- Two of these run on one upright lead screw. The first drives a carriage; the second is pushed away by a spring to take up play. Both are to be the same piece: 2,000 a year.
- Screw: stainless, Tr12, 6 lead, two starts, greased.
- First position: flange under a shelf 8 thick, body up through a 16.5 hole, M3 threads 12.5 each side of the axis.
- Second position: upside down, its flange seat 33.1 mm above the first one's. A spring, 17 inside and 21 outside, presses on that seat with 70 N.
- A flat wall 11 from the axis is there to stop the second one turning.
- Greatest thread load: 220 N on the first nut.
- Up to 60 mm/s, 5 to 40 °C.

Acetal slides well on greased stainless steel and turns cleanly. Its full thread is 15 mm long, five turns with 1.5 mm of contact: 5 x π x 10.5 x 1.5 = 247 mm², so 220 N gives 0.9 MPa.

The body is 16 mm across, to pass the shelf and stand inside the spring. It is 15.5 mm long: two bodies face each other within 33.1 mm and leave 2.1 mm between them.

The flange is 32 mm across and 3.5 mm thick, with two 3.4 mm holes for the screws. Milled flats bring it to 21.6 mm, so the second nut stands 0.2 mm from the wall and can slide but not turn. In the first position the same flats do no harm, and one piece serves both places.

Chamfers of 2 mm at both ends of the bore lead the screw in.

The model, in FreeCAD:

```python
"""Lead nut. Two are fitted: one under the carriage's shelf, which carries the thrust, and one head up on the spring, which takes up the backlash."""

import math
import FreeCAD as App
import Part
from FreeCAD import Vector

CLEAR = {1.6: 1.8, 3: 3.4, 4: 4.5}
LEAD = 6
STARTS = 2
NUT_BORE = 9
NUT_ROOT_D = 12.5
GROOVE_TIP = 1.05
FLANK = 15
THREAD_PITCH = LEAD // STARTS
NUT_D = 16
NUT_L = 15.5
NUT_HEAD_D = 32
NUT_HEAD_H = 3.5
NUT_FLATS = 21.6
NUT_SINK = 2
NUT_SCREWS = (-12.5, 12.5)


def turned(*points):
    """Revolves an outline of (radius, z) about z."""
    corners = [Vector(0, y, z) for y, z in points]
    face = Part.Face(Part.makePolygon(corners + corners[:1]))
    return face.revolve(Vector(0, 0, 0), Vector(0, 0, 1), 360)


def thread_groove(root_d, crest_d, turns):
    """A trapezoidal groove of whole turns, from its root to just past the crest."""
    root, mouth = root_d / 2, crest_d / 2 + (0.2 if crest_d > root_d else -0.2)
    half = GROOVE_TIP / 2 + abs(mouth - root) * math.tan(math.radians(FLANK))
    corners = [Vector(root, 0, -GROOVE_TIP / 2), Vector(mouth, 0, -half), Vector(mouth, 0, half), Vector(root, 0, GROOVE_TIP / 2)]
    profile = Part.makePolygon(corners + corners[:1])
    helix = Part.makeLongHelix(LEAD, turns * LEAD, root, 0)
    return Part.Wire(helix).makePipeShell([profile], True, True)


r, bore, head = NUT_D / 2, NUT_BORE / 2, NUT_HEAD_D / 2
nut = turned((bore, NUT_SINK - NUT_HEAD_H), (bore + NUT_SINK, -NUT_HEAD_H), (head, -NUT_HEAD_H), (head, 0), (r, 0), (r, NUT_L - 0.5), (r - 0.5, NUT_L),
             (bore + NUT_SINK, NUT_L), (bore, NUT_L - NUT_SINK))
flats = Part.makeBox(NUT_HEAD_D + 1, NUT_FLATS, 3 * NUT_L, Vector(-(NUT_HEAD_D + 1) / 2, -NUT_FLATS / 2, -3 * NUT_L / 2))
nut = nut.common(flats)
for x in NUT_SCREWS:
    nut = nut.cut(Part.makeCylinder(CLEAR[3] / 2, NUT_HEAD_H, Vector(x, 0, -NUT_HEAD_H)))

# the grooves start below the nut and end above it
bottom = (-NUT_HEAD_H - LEAD) // THREAD_PITCH * THREAD_PITCH
groove = thread_groove(NUT_ROOT_D, NUT_BORE, math.ceil((NUT_L - bottom) / LEAD))
for start in range(STARTS):
    nut = nut.cut(groove.translated(Vector(0, 0, bottom + start * THREAD_PITCH)))

result = nut
Part.show(result)
```
